- Guides the smooth back of a toothed strap, 25 mm wide, where it turns up into a pipe crawler.
- The strap's back may not run on less than 50 mm diameter. The strap must not wander off sideways.
- Datum: mid-width, on the axis. The roller turns on two 608 bearings (8 x 22 x 7 mm) on a fixed axle; the bearings lie from 8 to 15 mm on each side.
- Side plates stand 23 mm from the datum on each side.
- Load: the strap at 600 N, turned through up to 116 degrees, presses with about 1,020 N.
- Slow running, wet with couplant. The crawler is carried by hand.
- 40 a year.

Fifty millimetres is the least diameter that the strap allows, and a larger roller would only add weight, so the face is 50 mm. It is 27 mm wide, which gives the strap 1 mm on each side, between flanges of 54 mm that are 1.5 mm thick.

At 40 a year it is turned from 6061 bar. Each bearing seat is bored 7 mm deep from its own end, 0.012 mm under 22 mm so that the outer ring is pressed in. A 19 mm bore between them leaves a shoulder for each ring.

A solid roller would be heavy, so a ring-shaped recess, 26 to 46 mm in diameter and 13 mm deep, is milled into each face. What remains is a 2 mm rim, a 2 mm wall round each bearing and a 4 mm web in the middle that joins them.

The model, in CadQuery:

```python
"""Roller."""

import cadquery as cq

ROLLER_D = 50
ROLLER_FLANGE = 54
ROLLER_RECESS = (26, 46, 13)  # from, to, depth
FACE_W, FLANGE_T = 27, 1.5
B608 = (8, 22, 7, 12.5)
LEAD_IN = 0.4
PRESS = 0.012

ROLLER_HALF = FACE_W / 2 + FLANGE_T

r, rim = ROLLER_D / 2, ROLLER_FLANGE / 2
roller = (
    cq.Workplane("XZ")
    .polyline([
        (0, -ROLLER_HALF),
        (rim - LEAD_IN, -ROLLER_HALF),
        (rim, -ROLLER_HALF + LEAD_IN),
        (rim, -FACE_W / 2 - LEAD_IN),
        (rim - LEAD_IN, -FACE_W / 2),
        (r, -FACE_W / 2),
        (r, FACE_W / 2),
        (rim - LEAD_IN, FACE_W / 2),
        (rim, FACE_W / 2 + LEAD_IN),
        (rim, ROLLER_HALF - LEAD_IN),
        (rim - LEAD_IN, ROLLER_HALF),
        (0, ROLLER_HALF),
    ])
    .close()
    .revolve(360, (0, 0), (0, 1))
)

# A seat with its lead-in.
for end in ("<Z", ">Z"):
    roller = roller.faces(end).workplane(origin=(0, 0, 0)).hole(B608[1] - PRESS, B608[2])
    roller = roller.faces(end).edges(cq.selectors.RadiusNthSelector(0)).chamfer(LEAD_IN)

roller = roller.cut(cq.Workplane("XY").circle(19 / 2).extrude(ROLLER_HALF, both=True))

for end in ("<Z", ">Z"):
    roller = (
        roller.faces(end)
        .workplane(origin=(0, 0, 0))
        .circle(ROLLER_RECESS[1] / 2)
        .circle(ROLLER_RECESS[0] / 2)
        .cutBlind(-ROLLER_RECESS[2])
    )

result = roller
```
